- Carries the head of an outdoor stage light, standing on the ground or hung upside down from a truss, and lets it tilt.
- Datum: centre of the foot's underside; x across, z up.
- Head: its pivot washers' outer faces lie at x = ±139 mm. It sweeps a radius of 145 mm about the pivots, and 50 mm must stay free under it for the clamp's nut and cables.
- Each side has an M8 pivot screw and, 18 mm from it on the side away from the beam, an M8 clamping stud with a 15 mm hub. The beam swings 180°, from horizontal through straight up to horizontal, and must stop there.
- Foot: M12 clamp bolt at the centre; M10 locking bolt 74 mm from it, usable over 180°.
- Load: 373 N hanging, shared by both sides.
- Rain, -20 to 40 °C.
- 4,000 a year.

Hanging sets the thickness. Each arm pulls 186 N at 140.7 mm from the clamp bolt, or 26 N·m. The foot's weakest section runs through the clamp hole and the pan slot, with 114 mm of metal left. In 3.42 mm sheet that gives 118 MPa, half the yield of S235 steel; 2 mm sheet would reach 345 MPa and bend.

One laser-cut blank, bent twice at 8 mm inside radius and powder coated, makes the whole U. The slots stay well clear of the bends.

The pivots stand 208 mm up: 145 for the swing, 3.4 for the foot and about 60 free. Below each pivot hole a half-circle slot, 8.6 mm wide, guides the stud, and its ends are the tilt stops. The arms narrow to 53 mm at the waist and widen to about 60 near the top, which leaves about 7 mm of metal outside the slot.

CAD program (CadQuery, mm):

```python
"""Yoke."""

import cadquery as cq

CLEAR = {3: 3.4, 4: 4.5, 5: 5.5, 8: 8.4}  # clearance holes
PIVOT_H = 208
YOKE_T, YOKE_IN, BEND_R = 3.42, 139, 8  # 10 gauge sheet
FOOT_HALF, FOOT_R, FOOT_BLEND = 44, 94, 40
ARM_TOP, ARM_HALF, ARM_CORNER = PIVOT_H + 13, 31, 8
WAIST_H, WAIST_HALF, FLARE_H = 155, 26.5, 25
CLAMP_D = 13  # for the M12 bolt of a truss clamp
PAN_R, PAN_W = 74, 11
LOCK_R, LOCK_W = 18, 8.6  # the knob's stud and its slot


def arc_slot(plane, radius, width, side):
    """A half-circle slot about the plane's origin, on its +y (side=1) or -y (side=-1) half."""
    outer, inner = radius + width / 2, radius - width / 2
    return (
        plane.moveTo(-outer, 0)
        .threePointArc((0, side * outer), (outer, 0))
        .threePointArc((radius, -side * width / 2), (inner, 0))
        .threePointArc((0, side * inner), (-inner, 0))
        .threePointArc((-radius, -side * width / 2), (-outer, 0))
        .close()
        .extrude(YOKE_T)
    )


def make_arm():
    """One arm from the end of its bend up."""
    bend_top = BEND_R + YOKE_T
    pivot = cq.Workplane("YZ", origin=(YOKE_IN, 0, PIVOT_H))
    return (
        cq.Workplane("YZ", origin=(YOKE_IN, 0, 0))
        .moveTo(-FOOT_HALF, bend_top)
        .lineTo(FOOT_HALF, bend_top)
        .lineTo(FOOT_HALF, FLARE_H)
        .threePointArc((WAIST_HALF, WAIST_H), (ARM_HALF, ARM_TOP))
        .lineTo(-ARM_HALF, ARM_TOP)
        .threePointArc((-WAIST_HALF, WAIST_H), (-FOOT_HALF, FLARE_H))
        .close()
        .extrude(YOKE_T)
        .edges("|X")
        .edges(">Z")
        .fillet(ARM_CORNER)
        .cut(pivot.circle(CLEAR[8] / 2).extrude(YOKE_T))
        .cut(arc_slot(pivot, LOCK_R, LOCK_W, -1))
    )


def make_bend():
    outer = BEND_R + YOKE_T
    quadrant = (
        cq.Workplane("XY")
        .box(outer, 2 * FOOT_HALF, outer, centered=(False, True, False))
        .translate((YOKE_IN - BEND_R, 0, 0))
    )
    return (
        cq.Workplane("XZ", origin=(YOKE_IN - BEND_R, 0, outer))
        .circle(outer)
        .circle(BEND_R)
        .extrude(FOOT_HALF, both=True)
        .intersect(quadrant)
    )


def make_foot():
    strip = cq.Workplane("XY").rect(2 * (YOKE_IN - BEND_R), 2 * FOOT_HALF).extrude(YOKE_T)
    return (
        cq.Workplane("XY")
        .moveTo(-FOOT_R, 0)
        .threePointArc((0, FOOT_R), (FOOT_R, 0))
        .close()
        .extrude(YOKE_T)
        .union(strip)
        .edges("|Z")
        .edges(cq.selectors.BoxSelector((-FOOT_R, 0, -1), (FOOT_R, FOOT_R, YOKE_T + 1)))
        .fillet(FOOT_BLEND)
        .cut(cq.Workplane("XY").circle(CLAMP_D / 2).extrude(YOKE_T))
        .cut(arc_slot(cq.Workplane("XY"), PAN_R, PAN_W, 1))
    )


side = make_arm().union(make_bend())
yoke = make_foot().union(side).union(side.mirror("YZ"))

result = yoke
```
